Design the container for 10 litres of crop spray carried under a drone, for 50 aircraft a year. Zero is the aircraft's middle, at the height of the mounts; y runs rearwards. Mounting pads face inwards at x = ±120, with M5 screws at y = ±55 and ±97. Above lies a battery tray, from y = -91 to 107, whose screw heads hang at 44.8 mm; the tank slides out rearwards beneath them. Cross rods lie 232 mm below. The hull overhead ends at y = 182, and a 102 mm cap with S90 x 6 thread must be reached from above, behind it. A pump plate needs a flat with four M5 fixings in two rows 165 mm apart, the lower pair 24 mm apart and the upper pair 48. A suction outlet, 29 mm deep below the lowest point, and a float switch each need a 16 mm hole. The liquid must drain fully.

Spray chemicals and a closed hollow shape lead to HDPE, rotationally moulded with a 3 mm wall. At fifty a year, its simple mould costs far less than one for blow moulding.

The body is 236 mm wide, which leaves 2 mm a side for the flanges of welded-in M5 inserts. Its top stands at 43 mm and so passes under the screw heads. A narrowing tail runs back to y = 310 and carries the filler neck at y = 248, where the cap clears the hull by 15 mm. The neck's thread is moulded, with a 76 mm mouth.

All lower faces fall to a sump at y = -83, the front at 49 degrees and the rear at 26. The long rear slope is flat and takes the pump plate, and the front slope takes the float switch. With a straight taper from tail to sump, the flat would be too narrow for the plate's lower two inserts: their 16 mm flanges span 40 mm where it would be 30 mm wide, and the surface would fall away by up to 1 mm under their outer edges, so the welds couldn't close all round and might leak. An extra pair of corners in the slope, just below these inserts, therefore widens the flat to 45 mm there, which leaves over 2 mm beside each flange. The body's outside edges are rounded to 14 mm so the powder coats them evenly.

Openings are drilled after moulding. Ten litres weigh 98 N, or 37 N on each of eight inserts at 3 g.

The model, in CadQuery:

```python
"""Tank. Heights are measured from the ground here, so the brief's zero lies at MOUNT_Z."""

import cadquery as cq

LEG_Y = 76
TANK_ROWS = ((631, 104, -200, 296, 25, 112, 42), (575, 104, -208, 186, 25, 106, 42), (455, 16, -104, -62, 6, -68, 10))
TANK_FLARE = (22, -31, 470)  # a corner in the plane of the rear slope, which widens its flat for the pump plate's lower inserts
TANK_EDGE_R, TANK_WALL = 14, 3
TANK_TOP, TANK_SIDE = TANK_ROWS[0][0] + TANK_EDGE_R, TANK_ROWS[0][1] + TANK_EDGE_R
FILLER_Y = 248
FILLER_D = 90
FILLER_Z = 665
FILLER_PITCH = 6
FILLER_CORE = 86
FILLER_HOLE = 76
SUMP_Y = -83
SUMP_Z = 426
SUMP_HOLE = 16
INSERT_D = 9
MOUNT_Z = 602
MOUNT_SCREW_Y = 21
PUMP_PLATE_SCREWS = ((42, -12), (42, 12), (207, -24), (207, 24))


def slope(column, share):
    """A place on the tank's front (2) or rear (3) slope, with x up the slope and z outward."""
    low, high = (cq.Vector(0, row[column], row[0]) for row in (TANK_ROWS[2], TANK_ROWS[1]))
    along = (high - low).normalized()
    out = cq.Vector(0, along.z, -along.y) * (1 if column == 3 else -1)
    origin = low + (high - low) * share + out * TANK_EDGE_R
    return cq.Workplane(cq.Plane(origin, along, out))


def filler_thread(root_d, crest_d, z):
    """One turn of the filler's moulded thread, from height z upward."""
    helix = cq.Wire.makeHelix(FILLER_PITCH, FILLER_PITCH, FILLER_CORE / 2, cq.Vector(0, 0, z))
    return (
        cq.Workplane("XZ")
        .polyline([(root_d / 2, z - 1.6), (crest_d / 2, z - 0.7), (crest_d / 2, z + 0.7), (root_d / 2, z + 1.6)])
        .close()
        .sweep(helix, isFrenet=True)
    )


def tank_core():
    """The convex polyhedron through the centres of the tank's rounded corners."""
    top, middle, bottom = (
        [(half - corner, front, z), (half, front + corner, z), (half, shoulder, z), (tail, rear, z)]
        for z, half, front, rear, corner, shoulder, tail in TANK_ROWS
    )

    def mirrored(points):
        return [(-x, y, z) for x, y, z in reversed(points)]

    # Faces across the middle plane, given by their half at +x
    halves = [
        top,
        bottom,
        [top[0], middle[0]],
        [middle[0], bottom[0]],
        [top[3], middle[3]],
        [middle[3], TANK_FLARE, bottom[3]],
    ]
    # Faces that lie wholly at +x
    sides = [
        [top[0], top[1], middle[1], middle[0]],
        [top[1], top[2], middle[2], middle[1]],
        [top[2], top[3], middle[2]],
        [top[3], middle[3], middle[2]],
        [middle[0], middle[1], bottom[1], bottom[0]],
        [middle[1], middle[2], bottom[2], bottom[1]],
        [middle[2], middle[3], TANK_FLARE],
        [middle[2], TANK_FLARE, bottom[2]],
        [TANK_FLARE, bottom[3], bottom[2]],
    ]
    outlines = [half + mirrored(half) for half in halves] + sides + [mirrored(side) for side in sides]
    faces = [
        cq.Face.makeFromWires(cq.Wire.makePolygon([cq.Vector(*p) for p in outline], close=True))
        for outline in outlines
    ]
    return cq.Workplane(obj=cq.Solid.makeSolid(cq.Shell.makeShell(faces)))


def tank_body(inset=0):
    core = tank_core()
    neck = (
        cq.Workplane("XY", origin=(0, FILLER_Y, TANK_ROWS[0][0]))
        .circle(FILLER_CORE / 2 - inset)
        .extrude(FILLER_Z - inset - TANK_ROWS[0][0])
    )
    sump = cq.Workplane(
        obj=cq.Solid.makeCone(20 - inset * 0.8, 25 - inset, 24 - inset, cq.Vector(0, SUMP_Y, SUMP_Z + inset))
    )
    body = core.union(core.shell(TANK_EDGE_R - inset)).union(neck).union(sump)
    for z, radius in ((SUMP_Z + inset, 6 - inset), (TANK_TOP - inset, 3 + inset)):
        body = body.edges().filter(lambda e: e.IsClosed() and abs(e.Center().z - z) < 0.01).fillet(radius)
    if not inset:
        thread = filler_thread(FILLER_CORE - 1, FILLER_D, -10)
        body = body.union(thread.rotate((0, 0, 0), (0, 0, 1), 90).translate((0, FILLER_Y, FILLER_Z)))
    return body


sump_hole = cq.Workplane("XY", origin=(0, SUMP_Y, SUMP_Z)).circle(SUMP_HOLE / 2).extrude(5)
filler_hole = cq.Workplane("XY", origin=(0, FILLER_Y, FILLER_Z - 5)).circle(FILLER_HOLE / 2).extrude(5)
slope_seats = slope(3, 0).pushPoints(PUMP_PLATE_SCREWS).circle(INSERT_D / 2).extrude(5, both=True)
side_seats = (
    cq.Workplane("YZ", origin=(0, 0, MOUNT_Z))
    .pushPoints([(y + dy, 0) for y in (-LEG_Y, LEG_Y) for dy in (-MOUNT_SCREW_Y, MOUNT_SCREW_Y)])
    .circle(INSERT_D / 2)
    .extrude(TANK_SIDE + 5, both=True)
)
level_seat = slope(2, 0.5).circle(SUMP_HOLE / 2).extrude(5, both=True)

result = (
    tank_body()
    .cut(tank_body(TANK_WALL))
    .cut(sump_hole)
    .cut(filler_hole)
    .cut(slope_seats)
    .cut(side_seats)
    .cut(level_seat)
)
```
